- Holds the free ends of three planet pins, so that they cannot tilt under load; turns with their carrier at 740 rpm in grease.
- Datum: the end plane of the carrier's three posts; forward is toward the planets.
- Pins: 4 mm, 10.5 mm from the axis, 120 degrees apart, ending 2.8 mm behind the datum. Each puts 556 N on this part, in either direction.
- Posts: between 15 and 30 mm diameter, scalloped to 13.2 mm round each pin; M3 threads 11.3 mm from the axis, midway between pins.
- The planets' thrust washers start 1.1 mm in front of the datum.
- A sun gear, 10.8 mm over its tips, passes through the middle.
- Another carrier turns at 3,270 rpm, 5.3 mm behind the datum, and may drift against this part.
- The toothed ring outside has a 31.5 mm bore. Quantity: 1,500 a year.

Any play at the pins tilts the planets, so this ring is fitted as one of a pair. It is turned from 42CrMo4, screwed to its carrier, and the pin holes are reamed through both to 3.98 mm. The pins press in over 3.8 mm, at 556 / (4 × 3.8) = 37 MPa.

On the front, three pads 1 mm high nest in the scallops between the posts with 0.025 mm all round. They take torque across the joint in shear, with the bond and the screws.

The main disc is 4 mm thick and 30.6 mm across. Counterbores 3 mm deep sink the M3 heads flush, away from the faster carrier behind. A 15.5 mm boss, 1 mm high, is the only place where that carrier can touch, close to the axis where rubbing is slowest. It leaves a 0.3 mm gap. The 12 mm bore clears the sun by 0.6 mm.

CAD program (build123d, mm):

```python
"""Support ring. z runs forward from the boss's rear face, so the brief's datum, the end plane of the posts, is at z = 5.

Constants such as 225.3 are places along the whole spindle, in mm from the motor's rear face.
"""

import math
from collections import namedtuple
from build123d import *

Step = namedtuple("Step", "d to lead trail pitch ground taper", defaults=(0, 0, 0, False, 1))
Turned = namedtuple("Turned", "start outside inside", defaults=((),))
Gear = namedtuple("Gear", "teeth shift backlash")
Stage = namedtuple("Stage", "sun planet")
Thread = namedtuple("Thread", "d pitch clearance")
EDGE = 0.3
M3 = Thread(3, 0.5, 3.4)
CAP_SCREW_BORE = 6
MODULE = 0.5
PLANETS = 3
SECOND = Stage(Gear(19, 0.3, 0.04), Gear(23, -0.3, 0.04))
CARRIER_D = 30.6
PIN_D = 4
PIN_PRESS = 0.02
SHIM_THICK = 0.5
SHIM_PLAY = 0.1
SUPPORT_BORE = 12
SUPPORT_START = 225.3
SUPPORT_FACE = 226.3
SUPPORT_BOSS_D = 15.5
SECOND_AT = 232
PAD_HEIGHT, PAD_PLAY = 1, 0.05  # the support ring is pressed on the pins and bonded to the posts, between which its pads nest
PADS_END = SECOND_AT - SHIM_THICK - 2 * SHIM_PLAY
POSTS_START = PADS_END - PAD_HEIGHT
POST_R = 11.3
POST_ANGLE = 60
PLANET_ROOM_D = 13.2
SUPPORT_SINK = 3
SUPPORT_RING = Turned(SUPPORT_START, [
    Step(SUPPORT_BOSS_D, SUPPORT_FACE, lead=EDGE), Step(CARRIER_D, PADS_END, EDGE, EDGE)], [Step(SUPPORT_BORE, PADS_END, EDGE, EDGE)])


def polar(r, angle):
    return r * math.cos(math.radians(angle)), r * math.sin(math.radians(angle))


def contour(start, steps, side):
    """(r, z) along the outside (side 1) or the bore (side -1) of a turned piece."""
    points, z = [], 0
    for step in steps:
        r, end = step.d / 2, step.to - start
        points += [(r - side * step.lead, z), (r, z + step.taper * step.lead), (r, end - step.taper * step.trail), (r - side * step.trail, end)]
        z = end
    return [p for k, p in enumerate(points) if k == 0 or math.dist(p, points[k - 1]) > 1e-6]


def length_of(piece):
    return (piece.outside or piece.inside)[-1].to - piece.start


def half_section(piece):
    """What is revolved: the metal between outside and bore, or the bore alone if no outside is given."""
    axis = [(0, 0), (0, length_of(piece))]
    bore = contour(piece.start, piece.inside, -1) if piece.inside else axis
    skin = contour(piece.start, piece.outside, 1) if piece.outside else axis
    with BuildSketch(Plane.XZ) as section:
        Polygon(*skin, *reversed(bore), align=None)
    return section.sketch


def rear_face(z=0):
    """A face that looks to the rear; its x is the piece's."""
    return Plane((0, 0, z), x_dir=(1, 0, 0), z_dir=(0, 0, -1))


def pins_of(stage):
    return [polar(MODULE * (stage.sun.teeth + stage.planet.teeth) / 2, angle) for angle in PLANET_ANGLES]


PLANET_ANGLES = [k * 360 / PLANETS for k in range(PLANETS)]
SECOND_PINS = pins_of(SECOND)
POSTS = [polar(POST_R, angle + POST_ANGLE) for angle in PLANET_ANGLES]


def post_seats():
    """What is cut away round the support ring's pads."""
    with BuildSketch() as seats:
        Circle(CARRIER_D / 2 + 1)
        with Locations(SECOND_PINS):
            Circle((PLANET_ROOM_D - PAD_PLAY) / 2, mode=Mode.SUBTRACT)
    return seats.sketch


with BuildPart() as ring:
    revolve(half_section(SUPPORT_RING), Axis.Z)
    extrude(Pos(0, 0, POSTS_START - SUPPORT_START) * post_seats(), PAD_HEIGHT, mode=Mode.SUBTRACT)
    with Locations(SECOND_PINS):
        Hole((PIN_D - PIN_PRESS) / 2)
    with Locations(rear_face(SUPPORT_FACE - SUPPORT_START)), Locations(POSTS):
        CounterBoreHole(M3.clearance / 2, CAP_SCREW_BORE / 2, SUPPORT_SINK)

result = ring.part
```
